Three supports carry the two-rail tape track of a component taping machine over its table, with the rails' underside 87 mm above the table top; 40 machines a year need 120. Measured across from the line of the tape's pockets, the rails reach 22 mm to each side and are screwed down from above through 3.4 mm holes 17.5 mm out, the front ones slotted for 1 mm of width setting, while the 15 mm thick table has two 6.6 mm holes, 3 and 16 mm behind the line, reached from below. Track and sealing units weigh about 4 kg, so one support should stand 40 N anywhere on the rails' width, and a guard next to one of them leaves 10.5 mm along the tape from the holes' centres.

Both table holes lie behind the tape line, yet the front rail needs support 17.5 mm before it, so the post is an upright with an overhanging head. It is milled from 6061-T6 and anodised: the load is small, and 120 a year need no tooling. The upright is 25 x 15 mm and centred on the table holes, which leaves 6 mm from each M6 thread's centre to the edge. The 15 mm width stays 3 mm clear of the guard.

The head is 12 mm thick. With 40 N at the front rail's edge, 19 mm from the upright, it sees 40 x 19 / (15 x 12²/6) = 2.1 MPa, and a 6 mm radius eases the corner below. Its thickness also gives the M3 rail threads 8 mm of depth without breaking through. The head runs 7 mm past the front rail and has two 3 mm holes there.

The part in build123d (millimetres):

```python
"""Track post."""

from functools import cache
from build123d import *

UP, DOWN, LEFT, RIGHT, FRONT, BACK = (0, 0, 1), (0, 0, -1), (-1, 0, 0), (1, 0, 0), (0, -1, 0), (0, 1, 0)
BELOW = (Align.CENTER, Align.CENTER, Align.MAX)
CUT = Mode.SUBTRACT
DRILL_POINT = 0.3  # of 118 degrees, in diameters
TRACK_H = 102
TRACK_HALF = 22
TRACK_T = 15
LEDGE = 17.5
TRACK_POST_T = 15
TRACK_POST_W = 25
TRACK_POST_SCREWS = (3, 16)
TRACK_POST_HEAD, TRACK_POST_NOSE = 12, 7


def seat(point, out):
    """A place at a point, with z along out; y stays upright where it can."""
    across = {LEFT: FRONT, RIGHT: BACK, BACK: LEFT}.get(out, RIGHT)
    return Location(Plane(origin=point, x_dir=across, z_dir=out))


def seats(points, out):
    return [seat(point, out) for point in points]


def level(points, z, out=UP):
    return seats([(x, y, z) for x, y in points], out)


def pair(apart):
    return (-apart / 2, apart / 2)


TRACK_POST_SPARES = [Pos(x, -TRACK_HALF - TRACK_POST_NOSE / 2, TRACK_H - TRACK_T) for x in pair(9)]


def block(x0, x1, y0, y1, z0, z1, mode=Mode.ADD):
    """A box between two values on each axis."""
    with Locations(((x0 + x1) / 2, (y0 + y1) / 2, (z0 + z1) / 2)):
        Box(abs(x1 - x0), abs(y1 - y0), abs(z1 - z0), mode=mode)


def drill(places, d, depth, pointed=False):
    with Locations(*places):
        Cylinder(d / 2, depth, align=BELOW, mode=CUT)
        if pointed:
            with Locations((0, 0, -depth)):
                Cone(0, d / 2, DRILL_POINT * d, align=BELOW, mode=CUT)


def tap(places, thread, depth):
    drill(places, thread, depth)


@cache
def make_track_post():
    top = TRACK_H - TRACK_T
    with BuildPart() as post:
        block(*pair(TRACK_POST_T), TRACK_HALF - TRACK_POST_W, TRACK_HALF, 0, top)
        block(*pair(TRACK_POST_T), -TRACK_HALF - TRACK_POST_NOSE, TRACK_HALF, top - TRACK_POST_HEAD, top)
        fillet(post.edges().filter_by(Axis.X).sort_by_distance((0, 0, top - TRACK_POST_HEAD))[0], 6)
        tap(level([(0, y) for y in TRACK_POST_SCREWS], 0, DOWN), 6, 14)
        tap([Pos(0, y, top) for y in (-LEDGE, LEDGE)], 3, 8)
        drill(TRACK_POST_SPARES, 3, 12)
    return post.part


result = make_track_post()
```
